Two sliding jaws carry the exchangeable fingers of an air gripper that works among chips and coolant; 800 are needed a year. Each runs 12.7 mm in a T-slot with a 19 mm neck and a 32 × 8.2 mm foot, the housing's top lying 15.4 mm above the slot's floor, and the jaws' centres come within 55.4 mm of each other. An 11 mm drive pin, 2.7 mm inward of the jaw's middle, enters from below and brings up to 1.4 kN and, at the jaw's underside, 54 N m of bending, while the slot must react 180 N m in all when one jaw is blocked. On top, no more than 25 mm above the slot's floor, a finger is held by two 5/16-18 screws 41.3 mm apart and two 3/16 inch dowels 20.6 mm apart.

Length is what resists tipping, so the jaw takes 52.6 mm and leaves 2.8 mm between the pair when closed. It is milled from 42CrMo4, toughened to 34 HRC so that the threads stay sound, ground on the sliding faces and nickel plated elsewhere.

The foot's height and the neck's width are 0.08 mm less than the slot's. A small relief at the neck lets the grinding wheel run out. Lead-ins of 30° at the shoulders' ends ride up on the grease, and four shallow pockets at mid-length, where the load is least, store it.

The pin's seat is 11 mm and 13 mm deep. About the seat's middle the moment is 54 + 1.4 × 6.5 = 63 N m, which presses on it with about 6 × 63,000 / (11 × 13²) = 203 MPa; the thrust itself adds 1400 / (11 × 13) = 10 MPa, and the 213 MPa in all is well within this steel. A screw from above retains the pin, its head sunk under the finger. The 38 mm flange gives the finger a broad seat and clears the housing by 0.6 mm.

The model, in CadQuery:

```python
"""Jaw."""

import math
import cadquery as cq

UNC_5_16_D, UNC_5_16_CORE = 7.94, 6.55  # 5/16-18
DRILL_POINT = 140
LEAD_IN = 0.4
WAYS = (-1, 1)  # the jaw's two sides
BODY_L = 133.4
STROKE = 12.7  # of each jaw
SLOT_H = 8.2
NECK_W = 19
GUIDE_PLAY = 0.08  # of the jaw in its slot; 0.05 once the body is anodised
SPIGOT_L = 4
PISTON_L = BODY_L / 2 - SPIGOT_L - STROKE
PIN_CLOSED = PISTON_L / 2  # from the middle of the body to a drive pin
PIN_OPEN = PIN_CLOSED + STROKE
JAW_L, JAW_H, JAW_W, JAW_FLANGE_Z, JAW_FOOT_W, JAW_CHAMFER = 52.6, 21.7, 38, 16, 31.5, 0.8
RELIEF_H, RELIEF_DEPTH = 1, 0.3  # where the grinding wheel runs out
JAW_NECK_W, JAW_FOOT_H = NECK_W - GUIDE_PLAY, SLOT_H - GUIDE_PLAY
JAW_X = (BODY_L - JAW_L) / 2
JAW_SCREW_PITCH, JAW_THREAD, JAW_DRILLED = 41.3, 12.5, 15.5
DOWEL_PITCH = 20.6
DOWEL_DEPTH = 6.5
DOWEL_SEAT_D = 4.74
PIN_SEAT_X, PIN_SEAT_D, PIN_SEAT_DEPTH = PIN_OPEN - JAW_X, 11, 13
PIN_SCREW_HOLE_D, PIN_SCREW_SINK_D, PIN_SCREW_SINK_DEPTH = 4.5, 7.4, 4.5  # under the finger
SHOULDER_LEAD, SHOULDER_ANGLE = 0.7, 30  # the foot's ends ride up on the grease under the lips
GREASE_D, GREASE_REACH, GREASE_DEPTH = 32, 4.5, 0.5  # pockets over and under the middle of the foot, where it carries least


def point_length(d, angle=DRILL_POINT):
    return d / 2 / math.tan(math.radians(angle / 2))


def tapped_hole(d, core, depth, drilled):
    """The metal a tapped hole takes away, down from the origin."""
    return (
        cq.Workplane("XZ")
        .polyline([
            (0, 0),
            (d / 2, 0),
            (d / 2, -depth),
            (core / 2, -depth),
            (core / 2, -drilled),
            (0, -drilled - point_length(core)),
        ])
        .close()
        .revolve(360, (0, 0), (0, 1))
    )


def both_sides(half):
    """A profile that is symmetric about its second axis."""
    return half + [(-u, v) for u, v in reversed(half)]


foot, neck, flange = JAW_FOOT_W / 2, JAW_NECK_W / 2, JAW_W / 2
relief = [(neck - RELIEF_DEPTH, JAW_FOOT_H), (neck - RELIEF_DEPTH, JAW_FOOT_H + RELIEF_H), (neck, JAW_FOOT_H + RELIEF_H)]
jaw = (
    cq.Workplane("YZ")
    .polyline(both_sides([(foot, 0), (foot, JAW_FOOT_H), *relief, (neck, JAW_FLANGE_Z), (flange, JAW_FLANGE_Z), (flange, JAW_H)]))
    .close()
    .extrude(JAW_L / 2, both=True)
)
jaw = jaw.faces(">Z").edges().chamfer(JAW_CHAMFER)
jaw = jaw.faces("<Z").edges().chamfer(LEAD_IN)

drop = SHOULDER_LEAD * math.tan(math.radians(SHOULDER_ANGLE))
for way in WAYS:
    for end in WAYS:  # lead-ins at both ends of a shoulder
        lead = (
            cq.Workplane("XZ", origin=(0, -way * (neck - RELIEF_DEPTH), 0))
            .polyline([
                (end * JAW_L / 2, JAW_FOOT_H),
                (end * (JAW_L / 2 - SHOULDER_LEAD), JAW_FOOT_H),
                (end * JAW_L / 2, JAW_FOOT_H - drop),
            ])
            .close()
            .extrude(way * foot)
        )
        jaw = jaw.cut(lead)

for z in (GREASE_DEPTH, JAW_FOOT_H):
    pockets = (
        cq.Workplane("XY", origin=(0, 0, z))
        .pushPoints([(0, way * (foot - GREASE_REACH + GREASE_D / 2)) for way in WAYS])
        .circle(GREASE_D / 2)
        .extrude(-GREASE_DEPTH)
    )
    jaw = jaw.cut(pockets)

screw_hole = tapped_hole(UNC_5_16_D, UNC_5_16_CORE, JAW_THREAD, JAW_DRILLED)
for way in WAYS:
    jaw = jaw.cut(screw_hole.translate((way * JAW_SCREW_PITCH / 2, 0, JAW_H)))

jaw = (
    jaw.faces(">Z").workplane(origin=(0, 0, JAW_H))
    .rarray(DOWEL_PITCH, 1, 2, 1)
    .cskHole(DOWEL_SEAT_D, DOWEL_SEAT_D + 2 * LEAD_IN, 90, depth=DOWEL_DEPTH)
)
jaw = (
    jaw.faces("<Z").workplane(origin=(PIN_SEAT_X, 0, 0))
    .cskHole(PIN_SEAT_D, PIN_SEAT_D + 2 * LEAD_IN, 90, depth=PIN_SEAT_DEPTH)
)
jaw = (
    jaw.faces(">Z").workplane(origin=(PIN_SEAT_X, 0, JAW_H))
    .cboreHole(PIN_SCREW_HOLE_D, PIN_SCREW_SINK_D, PIN_SCREW_SINK_DEPTH)
)

result = jaw
```
